The thumb pad of a power supply's latch is pushed on by hand and stays on for the life of the unit.
- It fits a steel blade 4.8 wide, 0.8 thick and 7 long, with barbs 5.4 across that start 3 mm from the blade's root.
- The thumb pushes on one side, along the blade's width, with up to 15 N. The pad then moves 6 mm.
- The unit's handle starts 15.6 mm from the blade's centre line in the direction of the push, and 12 mm lower. The fingers hold it while the thumb pushes.
- A mains plug lies 3.5 mm below the blade's mid-plane and must not be touched.
- There is 10.3 mm of room from the blade's root outward, up to where the handle ends.
- It must not slip under a dry thumb, must be flame-retardant, and is dark red, our colour for parts handled while the server runs.
- Quantity: 300,000 a year.

A coloured, flame-retardant piece this small is best injection-moulded, here in PC-ABS V0 with the colour in the material.

The pad is 10.3 long and 9.2 wide, which leaves 5 mm sideways to the handle at the end of the stroke. Its thumb face is 6 high and the body behind it 4.4, with a 0.8 step on top near the mouth. The face ends 3 below the blade's mid-plane, so the plug stays 0.5 clear.

Eighteen small studs, about 0.4 proud, give the thumb its grip. They face sideways to the mould's opening, so that face is formed by a slide.

The socket is 5.3 × 1.4 and 7.5 deep, loose enough for the core to draw with 1° of draft. Six crush ribs inside take up the play, each overlapping the blade by about 0.04. The barbs are wider than the socket and bite into its sides, so no glue or screw is needed.

CAD program (CadQuery, mm):

```python
"""Release tab. z runs outward from the socket's mouth, which sits at the blade's root; y is up; the studded face looks along +x, away from the handle."""

import cadquery as cq

T = 0.8
TAB_L = 10.3
TAB_W = 9.2
SOCKET_W = 4.8
SOCKET_L = 7.5

face = TAB_W / 2
tab = (
    cq.Workplane("XY")
    .polyline([(-face, -2.2), (face - 2, -2.2), (face - 1.1, -3), (face, -3), (face, 3), (face - 1.1, 3), (face - 2, 2.2), (-face, 2.2)])
    .close()
    .extrude(TAB_L, taper=1)
    .faces(">Z")
    .edges("<X")
    .fillet(1.5)
)
tab = tab.union(cq.Workplane("XY").center(-0.5, 2).rect(5, 2).extrude(6.5, taper=1))

stud = cq.Solid.makeCone(0.55, 0.3, 0.75)
studs = (
    cq.Workplane("YZ", origin=(face - 0.4, 0, TAB_L / 2))
    .rarray(2, 1.6, 3, 6)
    .eachpoint(lambda loc: stud.moved(loc), useLocalCoordinates=True)
)
tab = tab.union(studs)

# socket with crush ribs
tab = tab.cut(cq.Workplane("XY").rect(SOCKET_W + 0.5, T + 0.6).extrude(SOCKET_L, taper=1))
tab = tab.union(cq.Workplane("XY").rarray(2.4, T + 0.72, 2, 2).circle(0.4).extrude(SOCKET_L))
tab = tab.union(cq.Workplane("XY").rarray(SOCKET_W + 0.72, 1, 2, 1).circle(0.4).extrude(SOCKET_L))

result = tab
```
